A sprocket hub slides onto the end of a robot's drive shaft. Something must hold it there, and come off when the sprocket is serviced. The datum is the hub's outer end face.

- Hub: 42 mm outside, 25 mm bore with an 8 mm keyway that reaches 15.8 mm from the axis.
- The shaft ends 1 mm inside that face and has an M8 thread in its centre. The screw is M8 x 20 with a 13 mm head, 8 mm high.
- The sprocket round it has a 66 mm opening.
- The screw's head must stay inside the track's edge, 24 mm out.
- Side load from steering: up to 400 N, pulling the hub off.
- Mud, water and grit all its life.
- 200 a year.

The cap has to bridge the shaft's end and press on the hub's face all round. The keyway reaches 15.8 mm from the axis, so a disc only a little wider than the bore would lie over a gap there. At 38 mm across it passes the keyway by about 3 mm, and still leaves 2 mm of the hub's face showing.

It is 4 mm thick. With the screw's head it stands 12 mm out, half of the room there is. The 20 mm screw then reaches 15 mm into the shaft. The hole is 9 mm, a plain clearance for M8.

I turn it from 303 stainless bar and part it off. It needs no coating that grit could wear away. The outer edge has a 1 mm chamfer and the edge toward the hub 0.3 mm, which keeps its seat wide.

The model, in FreeCAD:

```python
"""Shaft cap."""

import FreeCAD as App
import Part
from FreeCAD import Vector

CLEAR = {3: 3.4, 4: 4.5, 5: 5.5, 6: 6.6, 8: 9, 10: 11}  # ISO 273 medium
shaft_cap_t = 4
shaft_cap_profile = [(CLEAR[8], 0), (38, 0, 0.3), (38, shaft_cap_t, 1), (CLEAR[8], shaft_cap_t)]


def corners(profile):
    """A turned profile (diameter, z, chamfer) with its chamfers written out, as points on XZ."""
    points, out = [Vector(p[0] / 2, 0, p[1]) for p in profile], []
    for k, (p, row) in enumerate(zip(points, profile)):
        beside = (points[k - 1], points[(k + 1) % len(points)])
        out += [p + (q - p).normalize() * row[2] for q in beside] if len(row) > 2 else [p]
    return out


def turned(profile):
    points = corners(profile)
    face = Part.Face(Part.makePolygon(points + points[:1]))
    return face.revolve(Vector(0, 0, 0), Vector(0, 0, 1), 360)


result = turned(shaft_cap_profile)
Part.show(result)
```
